Each pole of the drone's battery socket needs a conductor down to the power board.

Datum: the centre of the board's lower terminal, on its contact face. A second terminal lies 14 mm above it; both take M5 screws. The socket's M8 screw stands 37.4 mm behind that contact face, beyond the board, and 55 mm up, measured on the seat. The seat is tilted: it rises 6.5 degrees away from the contact face. The recess there is 18.4 mm wide and ends 9.5 mm beyond the screw's centre. The other pole's conductor runs alongside, 26 mm away between centres. The board lies in a sealed case; 34 mm above the datum the conductor leaves it through a rubber seal in the wall, still in line with the contact face. A greased rubber boot covers the socket's screws.

It carries 225 A throughout a loaded hover and 600 A for seconds, at 66.6 V, in a damp and dusty place. Voltage loss should be negligible. We need 2,000 a year.

A cable would need two heavy lugs and a tight bend in 55 mm. A flat copper bar with one fold goes straight from seat to seat, and at 2,000 a year laser cutting and a brake need no special tool.

The socket's recess allows a width of 18 mm. With 4 mm thickness the section is 72 mm2, so hover gives 225 / 72 = 3.1 A/mm2 and the peak 8.3. Over 100 mm the resistance is about 24 microohms, which loses 1.2 W.

The fold is 83.5 degrees, not square, so that the upper leg lies flat on the tilted seat. Its inside radius equals the thickness, which copper bends without cracking. The holes are 5.5 and 8.5 mm, with 9 mm of bar beyond the centres of the end ones.

Both ends are tinned and stay bare all round, 20 mm at the socket and 29 mm at the board. Powder under the screw heads would creep and slacken the joints, and the recess has only 0.2 mm to spare on each side. Epoxy powder insulates the bar between the ends, since only 8 mm separates the poles.

The model, in CadQuery:

```python
"""Bus bar. The origin lies in the bar's middle plane, 13 mm to one side of the middle of the truss that carries board and socket; the brief's datum lies at y = 78, z = 28. y points out from the board, z up."""

import math
import cadquery as cq

TRUSS_PITCH = 6.5
PLATE_FRONT = 60
POWER_BOARD = (132, 104, 2, 6, [(x, y) for x in (30, -30) for y in (40, -40)])
TERMINALS = [*((s * 13, y) for y in (42, 28) for s in (1, -1)), *((s * 44, y) for s in (1, -1) for y in (42, 23, 4, -15))]  # plus and minus: the battery twice, then each controller
TERMINAL_H = 10
BUS_T = 4
BUS_W = 18
BUS_Z = 9
BUS_Y = 25.8
BUS_END = 9
SOCKET_ON_TRUSS = cq.Location((0, 14, 77), (1, 0, 0), -TRUSS_PITCH)


def spot(frame, *p):
    return (frame * cq.Location(p)).toTuple()[0]


def tan(degrees):
    return math.tan(math.radians(degrees))


def bus_face():
    return PLATE_FRONT + POWER_BOARD[3] + POWER_BOARD[2] + TERMINAL_H


def bus_corner():
    """Height on the truss at which a bar's underside turns from the board toward the socket."""
    _, eye_y, eye_z = spot(SOCKET_ON_TRUSS, 0, BUS_Y, BUS_Z)
    return eye_z - (bus_face() - eye_y) * tan(TRUSS_PITCH)


y, t, top, eyes = bus_face(), BUS_T, bus_corner(), [(0, z) for _, z in TERMINALS[:4:2]]
low, tip = eyes[1][1] - BUS_END, [spot(SOCKET_ON_TRUSS, 0, BUS_Y - BUS_END, BUS_Z + z)[1:] for z in (0, t)]
outer_top = top + t * tan(45 - TRUSS_PITCH / 2)

# insulated with epoxy powder between its contact faces
bar = (
    cq.Workplane("YZ")
    .polyline([tip[0], (y, top), (y, low), (y + t, low), (y + t, outer_top), tip[1]])
    .close()
    .extrude(BUS_W / 2, both=True)
)
bar = bar.edges("|X").edges(cq.selectors.NearestToPointSelector((0, y, top))).fillet(t)
bar = bar.edges("|X").edges(cq.selectors.NearestToPointSelector((0, y + t, outer_top))).fillet(2 * t)

socket_hole = (
    cq.Workplane(cq.Plane(SOCKET_ON_TRUSS))
    .workplane(offset=BUS_Z - 1)
    .center(0, BUS_Y)
    .circle(8.5 / 2)
    .extrude(t + 2)
)
terminal_holes = (
    cq.Workplane("XZ", origin=(0, y + t + 1, 0))
    .pushPoints(eyes)
    .circle(5.5 / 2)
    .extrude(t + 2)
)

result = bar.cut(socket_hole).cut(terminal_holes)
```
